One end of a skateboard truck's steering hanger rests in this part, which keeps the aluminium stub off the aluminium baseplate. Take the centre of the stub's ball end as datum, with the axis pointing out of the socket.

The stub is 12 mm in diameter, with a hemispherical end and a straight shank. The socket is 15.88 mm in diameter with a hemispherical floor about the same centre, and its face lies 3.5 mm above that centre. The stub leans up to 11 degrees each way as the rider steers, and should have no rattle when straight. A hard landing presses it in with 2,900 N. Road grit and water get at the joint. The part must stay in the socket when the hanger is lifted out. Yearly need: 100,000.

The joint needs something that slips a little, gives a little and springs back, so it is TPU, injection moulded.

The body follows both balls, which gives an even wall of 1.94 mm that fills and cools evenly. Its outside is 16.18 mm, 0.3 mm over the socket, so it holds by its own press. The bore is moulded at 12.3 mm; pressed in, it closes snugly on the 12 mm stub, and the wall gives as the stub leans.

The landing spreads over the stub's end: 2,900 N / 113 mm² = 26 MPa, on a wall backed by the socket. That is high for a soft plastic and needs a test.

A rim 17.5 mm across and 1 mm thick rests on the socket's face and covers the joint line. It also gives the mould its parting line and a place for the gate.

CAD program (CadQuery, mm):

```python
"""Pivot cup. The origin is the centre of the stub's ball."""

from math import sqrt
import cadquery as cq

INCH = 25.4
SOCKET_D, SOCKET_DEPTH = 5 / 8 * INCH, 3.5  # depth to the centre of its round floor
STUB_D = 12
RIM_D, RIM_T = 17.5, 1  # the pivot cup's rim
CUP_PRESS, CUP_PLAY = 0.3, 0.3  # pressed into its socket, the cup closes snugly on the stub and gives as it rocks


def ball_end(radius, height):
    """A ball at the origin with a shank that rises from it."""
    return (
        cq.Workplane("XZ")
        .moveTo(0, -radius)
        .threePointArc((radius * sqrt(0.5), -radius * sqrt(0.5)), (radius, 0))
        .lineTo(radius, height)
        .lineTo(0, height)
        .close()
        .revolve(360, (0, 0, 0), (0, 1, 0))
    )


cup = (
    cq.Workplane("XY", origin=(0, 0, SOCKET_DEPTH))
    .circle(RIM_D / 2)
    .extrude(RIM_T)
    .union(ball_end((SOCKET_D + CUP_PRESS) / 2, SOCKET_DEPTH))
    .cut(ball_end((STUB_D + CUP_PLAY) / 2, SOCKET_DEPTH + RIM_T))
    .faces(">Z")
    .edges()
    .chamfer(0.25)
)

result = cup
```
